- Floor of a small chute in a lathe. Finished parts drop onto it and must roll sideways onto a conveyor belt.
- Parts: steel, up to 32 mm in diameter and 130 long, about 0.8 kg, dripping with oil.
- Datum: front face of the chute's back plate, at the height of the conveyor's side-wall top. The outer face of that side wall is 70 in front of the plate.
- Parts enter 28 in front of the plate and 158 up.
- Heads of M5 button screws sit on the plate, centred 89 up.
- The chute is 257 long inside. Its front wall, 2 thick, has its inner face 60 in front of the plate. Ramp and parts pass out through a gap in it, which is 245 long from the inner face of the end where parts enter, and whose upper edge is 68 up or more.
- The ramp is fixed to the back plate only. One per machine, 300 a year.

Parts land here all day, and paint would soon be knocked off into the oil. So the ramp is bare stainless steel, 2 mm thick.

It is one blank with one bend. A flange 20 high lies against the back plate for welding. It ends 83 up, just under the screw heads, so they can still be reached. From the bend the floor falls 59 over 80 mm, about 36 degrees, enough for an oily cylinder to roll and for a short piece to slide.

The lower edge reaches 10 past the outer face of the conveyor's wall and stays 4 above its top. Parts and oil therefore can't drop in between. At 243 mm the ramp takes a part of 130 wherever it falls, and still passes the gap in the chute's front wall, with 2 to spare.

CAD program (CadQuery, mm):

```python
"""Chute ramp, in the machine's coordinates: x along the chute, y toward the back plate, z up.

The brief's datum lies at y = 168, z = 892.
"""

import math
import cadquery as cq

SHEET = 2
POST_Y0 = 170
CHUTE_X0 = 1125
CHUTE_X1 = 1384
CONVEYOR_Y1 = 98
CONVEYOR_Z1 = 892

x0, x1 = CHUTE_X0 + SHEET, CHUTE_X1 - 14
bend_y, bend_z = POST_Y0 - SHEET, 955
end_y, end_z = CONVEYOR_Y1 - 10, CONVEYOR_Z1 + 4

slope = math.atan2(bend_z - end_z, bend_y - end_y)
inner_y = bend_y - SHEET
inner_z = bend_z + SHEET * math.tan((math.pi / 2 - slope) / 2)

# Floors the chute from its mouth on, and rolls the part onto the belt
piece = (
    cq.Workplane("YZ", origin=(x0, 0, 0))
    .polyline([
        (bend_y, 975),
        (bend_y, bend_z),
        (end_y, end_z),
        (end_y - SHEET * math.sin(slope), end_z + SHEET * math.cos(slope)),
        (inner_y, inner_z),
        (inner_y, 975),
    ])
    .close()
    .extrude(x1 - x0)
)

# Inside radius: SHEET
x_mid = (x0 + x1) / 2
piece = (
    piece
    .edges("|X").edges(cq.selectors.NearestToPointSelector((x_mid, bend_y, bend_z)))
    .fillet(2 * SHEET)
    .edges("|X").edges(cq.selectors.NearestToPointSelector((x_mid, inner_y, inner_z)))
    .fillet(SHEET)
)

result = piece
```
